Nine thousand of these a year carry the fingers of a centring gripper, sliding 2.3 mm outward from the closed position in a greased, hard-anodised T-slot 10.2 mm wide and 5.025 mm high, with a neck 6.025 mm wide, its lower edges chamfered 0.3 mm, that ends 8 mm above the slot's floor. Heights count from that floor and radii from the gripper's axis, closed: the finger sits at 11 mm on a 6 mm wide face centred at radius 12 mm, with two M3 screws 7 mm apart radially and a 2 mm cross key midway, and it brings 49 N either way at 31 mm height, or 150 N if it strikes something first. A cam drives the jaw both ways through a T-rib 5.7 mm wide and 1.4 mm thick on a 2.8 mm web, leaning 28° inward as it rises, its back at radius 8.24 mm at floor level; at assembly the rib comes down from above onto jaws standing about 3.4 mm out.

Sliding wear at foot and ramp calls for a hard part, so I mill it from C45 flat bar, harden it right through to 45 HRC and phosphate it. Sole, shoulders, neck and pad are ground after hardening.

The foot is 10 mm wide and 4.98 mm high and the neck 5.98 mm wide, which leaves a few hundredths of play in height and at the neck; the foot's sides run free. A 0.3 mm fillet at the neck's root is the grinding wheel's corner.

For the rib I cut a sloping T-recess, 6.3 mm wide and 1.5 mm deep, behind two lips 1.5 mm thick with a 3.4 mm gap. That gives the rib 0.05 mm on each working face. A sloped cut at the lips' top catches the descending rib and lets it draw the jaw in.

The pad is 12 mm long. At its root, 150 N × 26 mm on the 113 mm³ left beside the thread holes is 35 MPa, so the steel is there for wear.

CAD program (build123d, mm):

```python
"""Jaw."""

from math import cos, radians, sin, tan
from build123d import *

M3 = (3, 0.5)
THREAD_MOUTH = 0.15  # chamfer beyond the major diameter
RUN_OUT = 2  # pitches of tap drill below the thread
DRILL_POINT = 140
LEAD_IN = 0.3
LEAD_ANGLE = 30  # degrees off the recess's slope
JAW_H = 11
FOOT_W = 10
FOOT_H = 4.98
PAD_W = 5.98  # 6 h9 once phosphated
PAD_IN = 6
PAD_OUT = 18
PAD_MID = (PAD_IN + PAD_OUT) / 2
FINGER_PITCH = 7
FINGER_THREAD_L = 6
KEY_W = 2.02  # 2 H9 once phosphated; locates the user's finger
KEY_DEPTH = 2
JAW_IN = 3.1
FOOT_CHAMFER = 0.5
NECK_FILLET = 0.3  # the grinding wheel's corner
WEDGE = 28  # degrees off the axis
RAMP_R = 8.3  # where the recess's floor meets the sole
RECESS_T = 1.5
RECESS_W = 6.3
LIP_T = 1.5
LIP_GAP = 3.4
LIP_LEAD = 0.4  # height of the lead-in at the lips' top
LIP_LEAD_D, LIP_LEAD_RUN = 1.5, 0.2  # width of its cut, and the run-out into the recess
RIB_W = 5.7
LIP_LEAD_Z = FOOT_H - LIP_LEAD
LIP_LEAD_R = RAMP_R - LIP_LEAD_Z * tan(radians(WEDGE)) - RECESS_T / cos(radians(WEDGE))


def drill_point(d):
    return d / 2 / tan(radians(DRILL_POINT / 2))


def tap_drill(thread, length):
    """Diameter and full-diameter depth of the drill for a blind thread."""
    d, pitch = thread
    return d - pitch, length + RUN_OUT * pitch


def tapped_hole(thread, length, mouth_d=None, flat_depth=None):
    """Cutter for a blind tapped hole that goes down from Z = 0."""
    r = thread[0] / 2
    mouth = mouth_d / 2 if mouth_d else r + THREAD_MOUTH
    core_d, depth = tap_drill(thread, length)
    depth, point = (flat_depth, 0) if flat_depth else (depth, drill_point(core_d))
    with BuildPart(mode=Mode.PRIVATE) as hole:
        with BuildSketch(Plane.XZ):
            Polygon((0, 0), (0, -depth - point), (core_d / 2, -depth), (core_d / 2, -length), (r, -length), (r, r - mouth), (mouth, 0), align=None)
        revolve(axis=Axis.Z)
    return hole.part


def ramp_plane(sole_z):
    """The floor of a jaw's recess: X runs down the slope, Z points away from the axis."""
    return Plane(origin=(RAMP_R, 0, sole_z), x_dir=(sin(radians(WEDGE)), 0, -cos(radians(WEDGE))), z_dir=(cos(radians(WEDGE)), 0, sin(radians(WEDGE))))


def lip_lead_plane():
    """The foot of the lips' lead-in: Z runs up it, X stands square on it."""
    return Plane(Pos(LIP_LEAD_R, 0, LIP_LEAD_Z) * Rot(0, -WEDGE - LEAD_ANGLE, 0))


FROM_TOP = (Align.CENTER, Align.CENTER, Align.MAX)
OUTWARD = (Align.MIN, Align.CENTER)

ramp, through = ramp_plane(0), 3 * JAW_H
with BuildPart() as jaw:
    # Foot, with a lead-in at its inner corners
    with BuildSketch() as foot:
        with Locations((JAW_IN, 0)):
            Rectangle(PAD_OUT - JAW_IN, FOOT_W, align=OUTWARD)
        chamfer(foot.vertices().group_by(Axis.X)[0], FOOT_CHAMFER)
    extrude(amount=FOOT_H)

    # Neck and pad, with fillets at the root, a lead-in at the inner corners, the key groove and the finger threads
    with BuildSketch(Plane.YZ.offset(PAD_IN)) as tee:
        Rectangle(FOOT_W, FOOT_H, align=(Align.CENTER, Align.MIN))
        Rectangle(PAD_W, JAW_H, align=(Align.CENTER, Align.MIN))
        fillet(tee.vertices().sort_by_distance((0, FOOT_H, 0))[:2], NECK_FILLET)
    extrude(amount=PAD_OUT - PAD_IN)
    with BuildSketch(Plane.XY.offset(FOOT_H)):
        corner, reach = PAD_W / 2 - LEAD_IN, LEAD_IN + NECK_FILLET
        Polygon((PAD_IN, corner), (PAD_IN + reach, corner + reach), (PAD_IN, corner + reach), align=None)
        mirror(about=Plane.XZ)
    extrude(amount=JAW_H - FOOT_H, mode=Mode.SUBTRACT)
    with Locations((PAD_MID, 0, JAW_H)):
        Box(KEY_W, FOOT_W, KEY_DEPTH, align=FROM_TOP, mode=Mode.SUBTRACT)
        with GridLocations(FINGER_PITCH, 0, 2, 1):
            add(tapped_hole(M3, FINGER_THREAD_L), mode=Mode.SUBTRACT)

    # Sloping T-recess: head room, the gap between the lips, and the lips' inner face
    with Locations(ramp):
        Box(through, RECESS_W, RECESS_T, align=FROM_TOP, mode=Mode.SUBTRACT)
        Box(through, LIP_GAP, RECESS_T + LIP_T, align=FROM_TOP, mode=Mode.SUBTRACT)
    with Locations(ramp.offset(-RECESS_T - LIP_T)):
        Box(through, 2 * FOOT_W, JAW_H, align=FROM_TOP, mode=Mode.SUBTRACT)

    # Lead-in at the top of the lips, on which the cam's rib lands and draws the jaw in
    with BuildSketch(lip_lead_plane().offset(-LIP_LEAD_RUN)):
        with Locations((LIP_LEAD_D / 2, 0)):
            SlotCenterToCenter(RIB_W, LIP_LEAD_D, rotation=90)
    extrude(amount=FOOT_H, mode=Mode.SUBTRACT)

result = jaw.part
```
